A video processor shares a crowded board with a 2.4 GHz radio in a small quadcopter. It needs a cover that keeps its noise in and carries its heat away.

- Processor: 10 x 10 mm, 0.85 mm high, giving off up to 1 W.
- A soft thermal pad, 8 x 8 x 1.0 mm, lies on it and must be lightly squeezed.
- Free board area: 20 x 20 mm, centred on the processor, with ground lands wherever the cover stands.
- Ceiling: 3.3 mm above the board. Air drifts through this gap and should reach under the cover too.
- The cover is soldered on by hand iron after reflow.
- Every gram counts in flight.
- Quantity: 100,000 a year.

Pad and processor stand 1.85 mm high together. I set the cover's underside at 1.7 mm, which squeezes the pad by 0.15 mm, and its top at 1.9 mm, leaving 1.4 mm for air above.

The sheet is 0.2 mm nickel silver, which solders without plating. It is stamped and folded into a 17.4 mm square lid with four skirts. Each skirt is 15 mm long, so the corners stay open and the lid folds without drawing. The skirts give the iron long edges to work along.

Two opposite skirts have a 3.6 mm gap at the middle, where ties hold the piece to the strip through the progressive die. Four 1.5 mm holes, 11 mm apart and clear of the pad, let air through. All these openings are small beside the radio's 125 mm wavelength.

The model, in build123d:

```python
"""Shield."""

from build123d import *

SHIELD_W, SHIELD_H, SHIELD_T, SHIELD_R, SHIELD_SKIRT = 17.4, 1.9, 0.2, 0.2, 15
SHIELD_GAP, SHIELD_TIE, SHIELD_VENT_D, SHIELD_VENT_AT = 3.6, 7.7, 1.5, 5.5


def level(z):
    return Plane.XY.offset(z)


def anticlockwise(points):
    area = sum(a[0] * b[1] - a[1] * b[0] for a, b in zip(points, [*points[1:], points[0]]))
    return points if area > 0 else points[::-1]


def outline(points, plane=Plane.XY):
    with BuildSketch(plane) as sketch:
        Polygon(*anticlockwise(points), align=None)
    return sketch.sketch


def oblong(x0, x1, y0, y1, z):
    return outline([(x0, y0), (x1, y0), (x1, y1), (x0, y1)], level(z))


half, outer = SHIELD_W / 2, SHIELD_R + SHIELD_T
with BuildPart() as shield:
    with BuildSketch(Plane.XZ) as section:
        with Locations((0, SHIELD_H)):
            RectangleRounded(SHIELD_W, 2 * SHIELD_H, outer, align=(Align.CENTER, Align.MAX))
        with Locations((0, SHIELD_H - SHIELD_T)):
            RectangleRounded(SHIELD_W - 2 * SHIELD_T, 2 * SHIELD_H, SHIELD_R, align=(Align.CENTER, Align.MAX), mode=Mode.SUBTRACT)
        Rectangle(2 * SHIELD_W, 4 * SHIELD_H, align=(Align.CENTER, Align.MAX), mode=Mode.SUBTRACT)
    folded = extrude(amount=SHIELD_SKIRT / 2, both=True)
    with Locations((half, 0, 0), (-half, 0, 0)):  # gaps where the carrier held it
        Box(2 * (half - SHIELD_TIE), SHIELD_GAP, 2 * SHIELD_H + 1, mode=Mode.SUBTRACT)
    add(folded.rotate(Axis.Z, 90) & extrude(oblong(-SHIELD_SKIRT / 2, SHIELD_SKIRT / 2, -half, half, 0), SHIELD_H, mode=Mode.PRIVATE))
    with GridLocations(2 * SHIELD_VENT_AT, 2 * SHIELD_VENT_AT, 2, 2):
        Cylinder(SHIELD_VENT_D / 2, 3 * SHIELD_H, mode=Mode.SUBTRACT)

result = shield.part
```
